Three powder containers stand at the back of a laboratory robot's deck as stock, and staff lift them out by hand to refill. Design what holds them.

Datum: the middle of the top faces of two posts, each 30 mm across, at x = ±135 with M6 threads in their tops. Each container is polypropylene, 58 mm across, with a shoulder underneath. Below the shoulder it is 50 mm across for 34 mm, then tapers to a spout 70 mm below the shoulder. Fingers need at least 20 mm between containers. A full one weighs up to 0.6 kg.

Spilt powder and solvent get wiped off daily, and the containers must not be scratched. Nothing nearby limits the height or depth. One per machine, 20 a year.

The containers can hang by their shoulders, so a bar with three holes does the job. I mill it from acetal: it is softer on polypropylene than metal, and wipes clean without a coating.

The holes are 50.6 mm and go right through, so the spouts hang free and spilt powder falls out. At 84 mm pitch the bodies stand 26 mm apart, enough for fingers. A thickness of 30 mm guides most of the 34 mm straight neck and keeps a container upright.

The bar is 304 × 76 mm. Beside each hole 12.7 mm remains. Three full containers, 18 N at mid-span, stress that section by about 0.3 MPa.

At each end the bar is milled down to a ledge 5 mm thick, so 16 mm M6 screws reach 11 mm into the posts. Half the load, 9 N at 20 mm from the screw, stresses the ledge by about 0.6 MPa where it meets the step.

The ledges are there for wiping. With counterbores in the full 30 mm, above each 6 mm head would stay a pit 11 mm across and 19 mm deep, which catches powder and solvent and which no cloth reaches. A ledge is open on three sides, and the 15 mm between head and step let a finger in a cloth pass. A bought polyethylene cap, pushed into each head's 5 mm key socket once the screws are tight, keeps powder out of it.

The model, in CadQuery:

```python
"""Container rack."""

import cadquery as cq

CLEARANCE = {6: 6.6}  # ISO 273 medium

CONTAINER_X = (-84, 0, 84)
CONTAINER_POSTS = (-135, 135)
LEDGE_X, LEDGE_T = 115, 5  # where the ledges at the ends begin, and their thickness

rack = (
    cq.Workplane("XY")
    .box(304, 76, 30, centered=(True, True, False))
    .edges("|Z")
    .fillet(6)
)

# open, so that a cloth gets round the screw's head
ledge_middle = (LEDGE_X + 160) / 2
rack = (
    rack.copyWorkplane(cq.Workplane("XY", origin=(0, 0, LEDGE_T)))
    .pushPoints([(-ledge_middle, 0), (ledge_middle, 0)])
    .rect(160 - LEDGE_X, 80)
    .cutBlind(30 - LEDGE_T)
)

rack = (
    rack.copyWorkplane(cq.Workplane("XY", origin=(0, 0, 30)))
    .pushPoints([(x, 0) for x in CONTAINER_X])
    .hole(50.6)
)

# the heads' key sockets take push-in caps
rack = (
    rack.copyWorkplane(cq.Workplane("XY", origin=(0, 0, LEDGE_T)))
    .pushPoints([(x, 0) for x in CONTAINER_POSTS])
    .hole(CLEARANCE[6])
)

result = rack
```
